A micro servo's case needs a middle section, 23 x 12.4 mm with 1.2 mm corners, between covers that meet it at z 0 and 9.1 (mm from the lower seam's centre, x toward the motor). From below it takes, up to z 8.05, an 8 x 10 motor with 4 mm boss at x 6.34 and a 10 mm potentiometer at x -5.3, whose 2.4 mm bush bears 16 N sideways and whose 1 mm peg stands 1.7 tall at x -8.8; above, a pin of 1 mm at x 0.72 carries a 9.8 mm gear from z 9.25, and another gear turns about x -5.3 from z 10.15. Four 1 mm screws pass at x ±9.95, y ±4.65; the board's top lies at z -0.9, and three 1.1 mm lead cores leave by the far end at z -2.3; 30,000 a year, used in dust.

Motor, sensor and gear pin must keep their distances, so all three locate in one 1.05 mm deck. It is an ABS moulding, with 0.6 degree draft on its walls.

The seats below the deck are 2.8 mm deep. The potentiometer's grips only over its top 1.6 mm, so the 1.7 mm peg finds its hole first. The bush's 16 N over 2.4 x 0.8 mm is 8.3 MPa. The pin sits 1.7 mm deep, reaching past the deck into the web between the seats.

The upper gear rests on a C-shaped pad, open where the 9.8 mm gear passes. Beside the motor there is no room for closed screw columns, so grooves guide those two screws and the motor's can closes them.

Four ribs reach 0.9 mm below the seam to hold the board down. A tongue reaches 1.85 mm below it and presses 0.1 mm into the lead. Low spigots at both ends of the deck locate the top cover.

The part in CadQuery (millimetres):

```python
"""Middle case. The lower seam lies on z = 0; the upper one is level with the gear deck."""

import math
import cadquery as cq

CASE_L, CASE_W, CORNER_R = 23.0, 12.4, 1.2
COVER_H = 4.0
MIDDLE_H = 9.1
WALL, BODY_WALL = 1.0, 1.05  # of the top case; of middle case and bottom cover
DRAFT = 0.6
EDGE_R = 0.3
LEAD_IN = 0.2
SPIGOT_H, SPIGOT_PLAY, SPIGOT_XS = 0.6, 0.05, (-7.5, 8.7)  # both ends of the deck stand up into the top case
SCREW_X, SCREW_Y = 9.95, 4.65
COLUMN_R = 1.35  # screw columns of the top case
GUIDE_R, GUIDE_D, GUIDE_MOUTH_D = 1.7, 1.3, 1.6  # screw columns of the middle case and their bores' foot
CASE_SCREW_HOLE = 1.1
SEAT_H, SEAT_CHAMFER = 2.8, 0.6  # seats of motor and potentiometer
CORING_D, CORING_AT = 2.0, (0.5, 4.0)
Z_MIDDLE = COVER_H
Z_TOP = Z_MIDDLE + MIDDLE_H
Z_SEAT = Z_TOP - BODY_WALL
SCREWS = [(sx * SCREW_X, sy * SCREW_Y) for sx in (-1, 1) for sy in (-1, 1)]
STAGES = [(0.2, 8, 48), (0.25, 10, 38), (0.25, 13, 35), (0.4, 7, 23)]  # module, pinion, wheel
CENTRE_PLAY = 0.02
FACES = [0.65, 0.95, 1.5, 3.0]  # of the wheels
GEAR_GAP = 0.25
RELIEF = 0.1
THRUST_H, THRUST_D = 0.15, 2.2  # pad on the deck under the first gear
PIN_D = 1.0
PIN_SEAT = 1.7
PIN_GRIP = 0.015
PAD_RADII, PAD_ANGLE = (1.6, 2.6), 220  # C-shaped thrust pad under the second gear
OUTPUT_X = -5.3
PIN_X = OUTPUT_X + STAGES[3][0] * sum(STAGES[3][1:]) / 2 + CENTRE_PLAY
MOTOR_X = PIN_X + STAGES[0][0] * sum(STAGES[0][1:]) / 2 + CENTRE_PLAY
Z_WHEELS = [Z_TOP + THRUST_H + sum(FACES[:k]) + k * GEAR_GAP for k in range(4)]
MOTOR_D = 10.0
MOTOR_FLATS = 8.0
MOTOR_BOSS_D = 4.0
POT_D = 10.0
POT_BUSH_D = 2.4
POT_PEG_D = 1.0
POT_PEG_X = -3.5
MOTOR_GRIP, POT_GRIP, CAN_PLAY = 0.04, 0.1, 0.2  # push fits in the seats, and the play on the way there
POT_GRIP_H = 1.6  # the seat grips only after the peg has entered its hole
BOSS_PLAY = 0.04  # the deck centres motor and potentiometer by their bearings
BOARD_T = 0.8
Z_BOARD = 2.3
RIB_XS, RIB_W, RIB_Y = (-8.7, -1.6), 1.1, 4.2  # ledges and ribs that hold the board
Z_LEAD = 1.7
LEAD_SLOT = 3.5
LEAD_PINCH = 0.9  # between the cover's notch and the tongue


def polar(radius, degrees):
    return radius * math.cos(math.radians(degrees)), radius * math.sin(math.radians(degrees))


def lean(height):
    """How far a drafted wall moves in over that height."""
    return height * math.tan(math.radians(DRAFT))


def turned(profile, x, y=0.0, z=0.0):
    """Solid of revolution about the vertical through (x, y); the profile's heights count from z."""
    return cq.Workplane("XZ", origin=(x, y, z)).polyline(profile).close().revolve(360, (0, 0), (0, 1))


def columns(radius):
    """Outlines of the four screw columns, reaching out beyond the corners of the case."""
    return (
        cq.Sketch()
        .push([(x + math.copysign(2, x), y + math.copysign(2, y)) for x, y in SCREWS])
        .rect(4 + 2 * radius, 4 + 2 * radius)
        .reset()
        .vertices()
        .fillet(radius)
    )


def sector(z, inner, outer, middle, angle, height, x=0.0):
    """Part of a ring about (x, 0), centred on the direction middle."""
    start, end = middle - angle / 2, middle + angle / 2
    return (
        cq.Workplane("XY", origin=(x, 0, z))
        .moveTo(*polar(outer, start))
        .threePointArc(polar(outer, middle), polar(outer, end))
        .lineTo(*polar(inner, end))
        .threePointArc(polar(inner, middle), polar(inner, start))
        .close()
        .extrude(height)
    )


def screw_groove(x, y, top):
    """Guide of a screw beside the motor, whose can closes it; it ends in a funnel under the deck."""
    toward = math.degrees(math.atan2(-y, MOTOR_X - x))
    funnel = turned([(0, 0), (2 * GUIDE_D, 0), (2 * GUIDE_D, top - 2 * GUIDE_D), (0, top)], x, y)
    return (
        cq.Workplane(cq.Plane(origin=(x, y, 0), xDir=(*polar(1, toward), 0), normal=(0, 0, 1)))
        .center(GUIDE_D / 2, 0)
        .slot2D(2 * GUIDE_D, GUIDE_D)
        .extrude(top, taper=DRAFT)
        .intersect(funnel)
    )


seat, board_top = Z_SEAT - Z_MIDDLE, Z_BOARD + BOARD_T - Z_MIDDLE

case = (
    cq.Workplane("XY")
    .placeSketch(cq.Sketch().rect(CASE_L, CASE_W).vertices().fillet(CORNER_R))
    .extrude(MIDDLE_H, taper=DRAFT)
)

# Spigots for the top case at both ends of the deck
deck = cq.Workplane("XY", origin=(0, 0, MIDDLE_H))
spigot_inset = WALL + SPIGOT_PLAY
spigots = (
    deck.rect(CASE_L - 2 * spigot_inset, CASE_W - 2 * spigot_inset)
    .extrude(SPIGOT_H)
    .cut(deck.center(sum(SPIGOT_XS) / 2, 0).rect(SPIGOT_XS[1] - SPIGOT_XS[0], CASE_W).extrude(SPIGOT_H))
    .cut(deck.placeSketch(columns(COLUMN_R + SPIGOT_PLAY)).extrude(SPIGOT_H))
)
case = case.union(spigots).faces(">Z").edges().chamfer(LEAD_IN)

# Tongue that pinches the lead
tongue_h = Z_MIDDLE - Z_LEAD - LEAD_PINCH / 2
case = case.union(
    cq.Workplane("XY", origin=(-CASE_L / 2, 0, -tongue_h))
    .box(BODY_WALL, LEAD_SLOT - 2 * SPIGOT_PLAY, tongue_h, centered=(False, True, False))
)

# Room with four screw columns and four ribs; these reach on below the seam to locate the bottom cover and hold the board down
room_h = seat - SEAT_H
room_lean = lean(room_h)
ceiling = cq.Workplane("XY", origin=(0, 0, room_h))
guides = ceiling.placeSketch(columns(GUIDE_R + room_lean)).extrude(-room_h, taper=DRAFT)
for x, d in ((MOTOR_X, MOTOR_D), (OUTPUT_X, POT_D)):
    r = (d + CAN_PLAY) / 2
    guides = guides.cut(turned([(0, 0), (r, 0), (r - room_lean, room_h), (0, room_h)], x))
ribs = (
    ceiling.pushPoints([(x, side * (RIB_Y + WALL)) for x in RIB_XS for side in (-1, 1)])
    .rect(RIB_W + 2 * room_lean, 2 * WALL + 2 * room_lean)
    .extrude(-room_h, taper=DRAFT)
)
room = (
    cq.Workplane("XY")
    .rect(CASE_L - 2 * BODY_WALL, CASE_W - 2 * BODY_WALL)
    .extrude(room_h, taper=DRAFT)
    .cut(guides)
    .cut(ribs)
)
case = case.cut(room)
rib_end = CASE_W / 2 - BODY_WALL - SPIGOT_PLAY
case = case.union(
    cq.Workplane("XY", origin=(0, 0, board_top))
    .pushPoints([(x, side * (RIB_Y + rib_end) / 2) for x in RIB_XS for side in (-1, 1)])
    .box(RIB_W, rib_end - RIB_Y, -board_top, centered=(True, True, False))
)

# Seats of motor and potentiometer under the deck, cored out between them; the potentiometer's is wider at its mouth
motor_foot = cq.Workplane("XY", origin=(MOTOR_X, 0, room_h))
motor_seat = (
    motor_foot.circle((MOTOR_D - MOTOR_GRIP) / 2)
    .extrude(SEAT_H)
    .intersect(motor_foot.rect(MOTOR_FLATS - MOTOR_GRIP, 2 * MOTOR_D).extrude(SEAT_H))
    .faces(">Z")
    .edges()
    .chamfer(SEAT_CHAMFER)
)
tight, wide = (POT_D - POT_GRIP) / 2, (POT_D + CAN_PLAY) / 2 - room_lean
pot_seat = turned(
    [
        (0, 0),
        (0, -SEAT_H),
        (wide, -SEAT_H),
        (wide, -POT_GRIP_H - LEAD_IN),
        (tight, -POT_GRIP_H),
        (tight, -SEAT_CHAMFER),
        (tight - SEAT_CHAMFER, 0),
    ],
    OUTPUT_X,
    z=seat,
)
coring = (
    ceiling.pushPoints([(CORING_AT[0], side * CORING_AT[1]) for side in (-1, 1)])
    .circle(CORING_D / 2)
    .extrude(SEAT_H)
)
case = case.cut(motor_seat).cut(pot_seat).cut(coring)

# Thrust pads of the first and second gear
case = case.union(deck.center(PIN_X, 0).circle(THRUST_D / 2).extrude(THRUST_H))
case = case.union(sector(MIDDLE_H, *PAD_RADII, 180, PAD_ANGLE, Z_WHEELS[1] - Z_TOP, OUTPUT_X))

# Bores in the deck for the motor's boss, the potentiometer's bush and its peg, and the blind seat of the gear pin
bore_h = BODY_WALL + SPIGOT_H
for x, d, lead_in in (
    (MOTOR_X, MOTOR_BOSS_D, LEAD_IN),
    (OUTPUT_X, POT_BUSH_D, LEAD_IN),
    (OUTPUT_X + POT_PEG_X, POT_PEG_D, EDGE_R),
):
    r = (d + BOSS_PLAY) / 2
    case = case.cut(turned([(0, 0), (r + lead_in, 0), (r, lead_in), (r, bore_h), (0, bore_h)], x, z=seat))
pin_r = (PIN_D - PIN_GRIP) / 2
case = case.cut(
    turned(
        [(0, 0), (0, -PIN_SEAT), (pin_r, -PIN_SEAT), (pin_r, -RELIEF), (pin_r + RELIEF, 0)],
        PIN_X,
        z=MIDDLE_H + THRUST_H,
    )
)

# Guides that lead the four screws from seam to seam
for x, y in SCREWS:
    for d, h in ((GUIDE_D, MIDDLE_H), (GUIDE_MOUTH_D, WALL / 2)):
        case = case.cut(turned([(0, 0), (d / 2, 0), (CASE_SCREW_HOLE / 2, h), (0, h)], x, y))
for side in (-1, 1):
    case = case.cut(screw_groove(SCREW_X, side * SCREW_Y, seat + BODY_WALL / 2))

result = case
```
